In a centrifugal washer, a cross member between the two middle posts carries one end of the deck under the wash chamber. The water valves hang on its other side. Distances run from the front post's rear face and down from the deck's top.

- The posts are 50 mm square and 1,560 mm apart.
- Two spindle beams, 50 wide and 100 deep, butt against its left face at 630 and 930. Each presses down with up to 1,600 N, including the swing of an unbalanced rotor.
- Two bearers, 50 mm square, butt against it at 420 and 1,140, with 600 N each.
- All tops are level.
- A 3 mm valve panel, under 10 kg with its fittings, lies on the right face. Its M6 screws are at 55 along and 25 down, 105 and 75, 220 and 15, 220 and 85, and reach 5 to 7 mm into the beam.
- Water may drip on it.
- 30 machines a year, one in each.

The spindle beams decide the depth. A tube 100 mm deep meets the whole end of each, so they can be welded all round; a 50 mm tube would leave their lower halves hanging free.

I take 304 tube, 50 × 100 × 4 mm, sawn to 1,560 mm and welded between the posts. Between the spindle beams the bending moment is 2,200 × 630 − 600 × 210 = 1.26 million N mm. Over a section modulus of about 27,000 mm³ that gives 47 MPa, far below the yield of 304 at about 200 MPa. A 50 × 50 × 4 tube would see about 133 MPa and bend much more under the rotor.

The width of 50 mm matches the posts, so the face under the valve panel is flush with theirs. Its four M6 threads are tapped in the right wall only, as the inside cannot be reached for nuts. The 4 mm wall gives four turns of thread, enough for a panel under 10 kg.

The part in FreeCAD (millimetres):

```python
"""Right deck beam, about its middle: x runs to the rear and z up.

The front post's rear face is at x = -780, the deck's top at z = 50, and the right face, under the valve panel, at y = -25.
"""

import FreeCAD as App
import Part
from FreeCAD import Vector

FRONT = Vector(0, -1, 0)
DEPTH = 1680
SKIN = 10
IN_Y = DEPTH / 2 - SKIN
TUBE = (50, 50, 4)
BEAM = (50, 100, 4)
BAR = TUBE[0]
POST_Y = IN_Y - BAR / 2
ACROSS = 2 * POST_Y - BAR
VALVE_HOLES = ((0, -35), (0, 35))
BLOCK_Y = -700
BLOCK_HOLES = ((-25, 25), (25, -25))
WATER_VALVE_Y = -560


def drill(shape, points, d, depth, way):
    return shape.cut([Part.makeCylinder(d / 2, depth, point, way) for point in points])


def rounded_bar(length, width, height, radius):
    """Solid bar along x, about its middle, with its long edges rounded."""
    bar = Part.makeBox(length, width, height, Vector(-length / 2, -width / 2, -height / 2))
    return bar.makeFillet(radius, [e for e in bar.Edges if e.BoundBox.XLength > length / 2])


def box_tube(length, section):
    """Rectangular tube along x, about its middle."""
    width, height, wall = section
    outside = rounded_bar(length, width, height, 2 * wall)
    inside = rounded_bar(length, width - 2 * wall, height - 2 * wall, wall)
    return outside.cut(inside)


def tap_wall(shape, section, side, points, d):
    """Tapped holes in one wall of a box tube, each at (along, across)."""
    width, height, wall = section
    places = [Vector(a, b, side.z * height / 2) if side.z else Vector(a, side.y * width / 2, b) for a, b in points]
    return drill(shape, places, d, 2 * wall, -side)


def make_right_deck_beam():
    # carries the water panel
    beam = box_tube(ACROSS, BEAM)
    return tap_wall(beam, BEAM, FRONT, water_panel_fixings(), 6)


def water_panel_fixings():
    return [(BLOCK_Y + u, v) for u, v in BLOCK_HOLES] + [(WATER_VALVE_Y + u, v) for u, v in VALVE_HOLES]


result = make_right_deck_beam()
Part.show(result)
```
